A hinged pipe clamp is drawn shut by a bolt that stays pinned to one jaw and swings into an open fork in the other. All distances run from the pin's centre.

- Pin: 3 mm, up to 3.1 mm over its ridges, across a fork 6.4 mm wide. The fork's floor is 5.5 mm away. The bolt must swing out by at least 90 degrees and must not spin under the nut.
- The far fork is also 6.4 mm wide.
- A loose washer of 5.3 mm bore and a hand nut, M5 x 0.8 with 10.5 mm of thread, run on it. The nut's bearing face works between 18.4 and 33 mm.
- Pull: 1 kN in use, 2 kN at worst.
- No lubricant; -20 to 150 °C.
- Quantity: 50,000 a year.

The nut's outer end reaches 33 + 10.5 = 43.5 mm from the pin. With a 0.5 mm chamfer that makes the bolt 44 mm long. The thread covers the last 30 mm, so it begins at 14 mm, well before the nut's innermost place.

Cold heading with a rolled thread suits 50,000 a year and wastes little steel. The material is 23MnB4, hardened and nickel plated. The shank is 4.48 mm, the blank size for rolling M5.

The head is 7 mm round and 8 mm long, trimmed to 5.6 mm across two flats. It turns in the 6.4 mm fork, and its corners clear the floor. A 3.2 mm eye runs square to the flats, so the pin stops the bolt from spinning. Beside the eye 16.6 mm² remain, more than the thread's 14.2, which sees 2,000/14.2 = 141 MPa of tension at worst. A cone 2.5 mm long avoids a sharp step under the head.

The part in FreeCAD (millimetres):

```python
"""Swing bolt."""

import FreeCAD as App
import Part
from FreeCAD import Vector

EYE_D = 3.2  # running hole for the pin
THREAD_D, PITCH = 5, 0.8
BOLT_L = 44  # from eye to tip
BOLT_CHAMFER = 0.5
THREAD_L = 30
SHANK_D = THREAD_D - 0.65 * PITCH  # blank of the rolled thread
HEAD_D, HEAD_FLATS, HEAD_L, NECK_L = 7, 5.6, 8, 2.5  # the eye is stronger than the thread


def bolt_profile(threaded=True):
    """Head round z = 0, neck, shank and thread, as (r, z)."""
    head, end, shank, c = HEAD_D / 2, HEAD_L / 2, SHANK_D / 2, BOLT_CHAMFER
    tip = THREAD_D / 2 if threaded else shank
    run_out = [(shank, BOLT_L - THREAD_L - c), (tip, BOLT_L - THREAD_L)] if threaded else []
    return [(0, -end), (head - c, -end), (head, c - end), (head, end), (shank, end + NECK_L),
            *run_out, (tip, BOLT_L - c), (tip - c, BOLT_L), (0, BOLT_L)]


points = [Vector(r, 0, z) for r, z in bolt_profile()]
profile = Part.Face(Part.makePolygon(points + points[:1]))
bolt = profile.revolve(Vector(0, 0, 0), Vector(0, 0, 1), 360)

flats = Part.makeBox(2 * HEAD_D, HEAD_FLATS, 2 * BOLT_L, Vector(-HEAD_D, -HEAD_FLATS / 2, -BOLT_L))
bolt = bolt.common(flats)

eye = Part.makeCylinder(EYE_D / 2, 2 * HEAD_D, Vector(0, -HEAD_D, 0), Vector(0, 1, 0))
bolt = bolt.cut(eye)

result = bolt.removeSplitter()
Part.show(result)
```
